This plate closes the body of a six-legged robot from above and carries its legs, claw and control board. Measure from the body's centre, x to the left, y to the rear.

- Six servo horns, 20 mm across with four M3 threads on a 14 mm circle, lie flat under it at (±64.5, 0) and (±39.5, ±74.5). Each can turn with 1.64 N m when the battery is full, and push sideways with 18 N. Their centre screws, with heads 5.6 mm across and 2.4 high, must be reachable from above.
- The claw's fork stands on top at (0, -52), on four M3 screws on a 14 mm circle.
- Three M3 posts stand below at (±25, 48) and (0, -34.5).
- A board of 50 x 63 mm stands 15 mm above the centre, on M3 posts at (±21.5, ±28). Eighteen servo leads, two leads of a receiver and two battery wires come up under it from inside the body.

We build 300 a year, for indoor use.

Everything here is a flat pattern of holes, so the plate is laser-cut from 2 mm 5052, tumbled and anodised black, with no drilling or reaming.

Each horn gets four 3.2 mm holes round an 8 mm one. The centre screw's head stands in the 8 mm hole, and a screwdriver reaches it with the plate in place. At 1.64 N m each of the four screws takes 1.64/(4 x 0.007) = 59 N, which is little for M3. The same pattern at y = -52 takes the fork. Lobes of 13 mm radius cover the 20 mm horns with 3 mm to spare all round, and hollow arcs join them.

The leads rise through a window of 30 x 59 mm under the board. It stays between the board's posts, which stand in slots 12 mm long, so their spacing across can be adjusted. A second window, 19 x 12 mm, lies behind the first. Window corners are rounded to 1.5 mm.

The part in CadQuery (millimetres):

```python
"""Upper plate."""

import math
import cadquery as cq

SHEET = 2
M3_HOLE = 3.2  # ISO 273, fine
HUB_HOLE = 8  # clears a horn's centre screw
HORN_PCR = 7  # 25T disc horn: four M3 on a circle of 14
LOBE_R = 13
BODY_L, BODY_W = 175, 155
END_HIP = (39.5, BODY_L / 2 - LOBE_R)
MID_HIP = (BODY_W / 2 - LOBE_R, 0)
SIDE_WAIST_R, END_WAIST_R = 35, 40
BODY_POSTS = [(25, 48), (-25, 48), (0, -34.5)]
SPARE_HOLES = [(x * 38, y) for x in (-1, 1) for y in (-25, 0, 25)] + [(x * 33, y * 38) for x in (-1, 1) for y in (-1, 1)]
LEAD_WINDOW, LEAD_WINDOW_Y = (30, 59), 2.5
REAR_WINDOW, REAR_WINDOW_Y = (19, 12), 58
WINDOW_R = 1.5
BOARD_SLOT_L, BOARD_SLOT_X, BOARD_SLOT_YS = 12, 24, (21.5, 28)
WRIST_Y = -52


def waist(a, b, lobe_r, radius):
    """A hollow arc that touches the lobes round a and b, to the right of the way from a to b: its start, middle and end."""
    a, b = cq.Vector(a), cq.Vector(b)
    along = (b - a).normalized()
    out = cq.Vector(along.y, -along.x)
    centre = (a + b) * 0.5 + out * math.sqrt((lobe_r + radius) ** 2 - (b - a).Length ** 2 / 4)
    start, end = (p + (centre - p).normalized() * lobe_r for p in (a, b))
    return start, centre - out * radius, end


def hub_pattern(x, y, angle):
    """The four holes that take a horn or the claw's fork, the first at the given angle."""
    turns = [angle + k * math.pi / 2 for k in range(4)]
    return [(x + HORN_PCR * math.cos(t), y + HORN_PCR * math.sin(t)) for t in turns]


HIPS = [(MID_HIP[0], 0), END_HIP, (-END_HIP[0], END_HIP[1]), (-MID_HIP[0], 0), (-END_HIP[0], -END_HIP[1]), (END_HIP[0], -END_HIP[1])]


def body_outline():
    """Six lobes with hollow arcs between them."""
    radii = (SIDE_WAIST_R, END_WAIST_R, SIDE_WAIST_R) * 2
    waists = [waist(a, b, LOBE_R, r) for a, b, r in zip(HIPS, HIPS[1:] + HIPS[:1], radii)]
    first = waists[0][0]
    outline = cq.Workplane("XY").moveTo(first.x, first.y)
    for k, (_, middle, end) in enumerate(waists):
        following = (k + 1) % len(HIPS)
        hip = cq.Vector(HIPS[following])
        outline = outline.threePointArc(middle, end).threePointArc(
            hip + hip.normalized() * LOBE_R, waists[following][0]
        )
    return outline.close()


horn_holes = hub_pattern(0, WRIST_Y, 0)
for x, y in HIPS:
    horn_holes += hub_pattern(x, y, math.atan2(y, x))

plate = (
    body_outline()
    .extrude(SHEET)
    .faces(">Z")
    .workplane(origin=(0, 0, 0))
    .tag("top")
    .pushPoints(BODY_POSTS + SPARE_HOLES + horn_holes)
    .hole(M3_HOLE)
    .workplaneFromTagged("top")
    .pushPoints(HIPS + [(0, WRIST_Y)])
    .hole(HUB_HOLE)
)

for size, y in ((LEAD_WINDOW, LEAD_WINDOW_Y), (REAR_WINDOW, REAR_WINDOW_Y)):
    window = (
        cq.Workplane("XY")
        .box(*size, SHEET, centered=(True, True, False))
        .edges("|Z")
        .fillet(WINDOW_R)
        .translate((0, y, 0))
    )
    plate = plate.cut(window)

for y in BOARD_SLOT_YS:
    slots = (
        cq.Workplane("XY")
        .rarray(2 * BOARD_SLOT_X, 2 * y, 2, 2)
        .slot2D(BOARD_SLOT_L, M3_HOLE)
        .extrude(SHEET)
    )
    plate = plate.cut(slots)

result = plate
```
